A large 3D printer has a round glass bed, 1,100 mm across and 4 mm thick, warmed from below by a 1,060 mm silicone mat of 1,500 W. We need the plate between them, which evens out the heat so that the glass reaches 70 °C right to its rim. Measured from the bed's centre, six clamps stand at 0, 60, 120 degrees and so on, each with an upright wall about 80 mm wide at 551.5 mm radius; the plate must stay centred between these walls, from 20 to 70 °C. It also carries two M4 studs, for an earth lead and a thermistor, at x 170 and x 135, both at y -430, pointing down through holes in the mat. Up to 20 kg of print rests on the glass, and the bed is supported from below. 10 a year.

Even heat over more than a metre calls for a good conductor, so this is 3 mm aluminium sheet. At about 7.6 kg one person can still lay it in. 5052 is ductile enough to press the studs into.

The plate is a plain disc, 1,100 mm across like the glass, which covers the mat with 20 mm to spare all round. That leaves 1.5 mm at each clamp's wall. A disc of 1,080 mm would cover the mat too, but it could wander 11.5 mm before it met a clamp. From 20 to 70 °C the plate grows by 550 × 0.000024 × 50 = 0.66 mm in radius, so it never jams, and it stays centred within about 1.7 mm, the most it can move between two clamps.

Nor would the smaller disc warm the glass right to its rim. The glass would overhang it by 10 mm, and glass conducts only about 1 W/mK. If each face loses 10 W/m²K, the fall along the overhang follows √(2 × 10 / (1 × 0.004)) = 71 per metre, so the rim would stay 50 × (1 − 1/cosh 0.71) = 10 °C cooler, at about 60 °C. At full width the aluminium, with about 138 W/mK, carries the heat out instead. Over its 20 mm beyond the mat the same sum gives √(2 × 10 / (138 × 0.003)) = 7 per metre, so the plate's rim is only 50 × (1 − 1/cosh 0.14) = 0.5 °C cooler.

Two 4 mm holes take the studs. The whole outline is flat, so laser cutting makes it in one pass without tooling.

The part in OpenSCAD (millimetres):

```openscad
// Spreader. It reaches the glass's rim, and six clamps keep it centred.

$fn = 96;

spreader_d = 1100;  // as wide as the glass
spreader_t = 3;
lead_y = -430;  // of both studs
bed_studs = [[170, lead_y], [135, lead_y]];

module spreader() {
    linear_extrude(spreader_t)
        difference() {
            circle(d = spreader_d, $fn = 720);
            for (p = bed_studs)
                translate(p) circle(2);
        }
}

spreader();
```
